A hose reel on a spraying cart needs a light, steady drag so that it does not flutter. This part holds a plastic pad, 32 × 30 mm, against the reel's flange with about 10 N. It mounts on the back of a flat plate with two M4 screws, 16 mm apart. Under the spring the plate ends at most 28 mm below these screws; the pad's middle lies 105 mm below them and its back 3 mm nearer to the reel than the mounting face. Two 2.9 mm screws, also 16 mm apart, hold the pad. A chain runs 10 mm behind the mounting face. The place is wet, the flange wobbles a little, and 60 pieces are wanted a year.

A soft spring keeps the force steady when the flange wobbles, and only 10 mm is free behind the plate. A flat leaf does both jobs, holding the pad and pressing it.

I choose hard 301 strip, 0.8 mm thick and 32 mm wide like the pad. Over 105 mm its rate is 3 × 193,000 × 1.37 / 105³ = 0.7 N/mm, so 1 mm of wobble changes the force by less than a tenth.

As it sits, the leaf is 130 mm long and steps 3 mm toward the reel between 35 and 65 mm below the screws. In making, the step's root is bent 12° further, which the flange presses back by about 15 mm at the pad: 10 N, and some 430 MPa across the two screw holes, well within hard 301.

The outline and the 4.5 and 3.4 mm holes are laser-cut. The bends have a 5 mm inside radius, so that the hard strip does not crack.

The part in build123d (millimetres):

```python
"""Drag spring, drawn as it sits, without the further 12° of bend. z = 0 is the plate's mounting face; the leaf runs down along y from the M4 screws at y = 0 and steps toward the reel's flange, along z."""

from build123d import *

X = (1, 0, 0)
Y = (0, 1, 0)
Z = (0, 0, 1)
NZ = (0, 0, -1)
SIDES = (-1, 1)
CUT = Mode.SUBTRACT
ON = (Align.CENTER, Align.CENTER, Align.MIN)
CLEAR = {3: 3.4, 4: 4.5, 5: 5.5, 6: 6.6, 8: 9, 10: 11}
DRAG_W = 32
DRAG_T = 0.8
DRAG_L = 130
DRAG_STEP = 3
DRAG_PITCH = 16


def place(at, z=Z, x=None):
    return Location(Plane(origin=at, x_dir=x or (Y if abs(z[0]) > 0.9 else X), z_dir=z))


def rod(at, along, d, length, mode=Mode.ADD):
    with Locations(place(at, along)):
        Cylinder(d / 2, length, align=ON, mode=mode)


def bore(at, along, d, depth):
    rod(at, along, d, depth, CUT)


def bent_strip(points, thickness, radius):
    """The edge of a sheet whose middle runs through the points; radius is the inside of its bends."""
    with BuildSketch() as edge:
        with BuildLine():
            FilletPolyline(*points, radius=radius + thickness / 2)
        trace(line_width=thickness)
    return edge.sketch


PAD_SCREWS = [(side * DRAG_PITCH / 2, DRAG_L - 25) for side in SIDES]

middle = -DRAG_T / 2
with BuildPart() as part:
    extrude(Plane.YZ * bent_strip([(-10, middle), (35, middle), (65, middle + DRAG_STEP), (DRAG_L - 10, middle + DRAG_STEP)], DRAG_T, 5), DRAG_W / 2, both=True)
    for side in SIDES:
        bore((side * DRAG_PITCH / 2, 0, 0), NZ, CLEAR[4], DRAG_T)
    for x, y in PAD_SCREWS:
        bore((x, y, DRAG_STEP), NZ, CLEAR[3], DRAG_T)

result = part.part
```
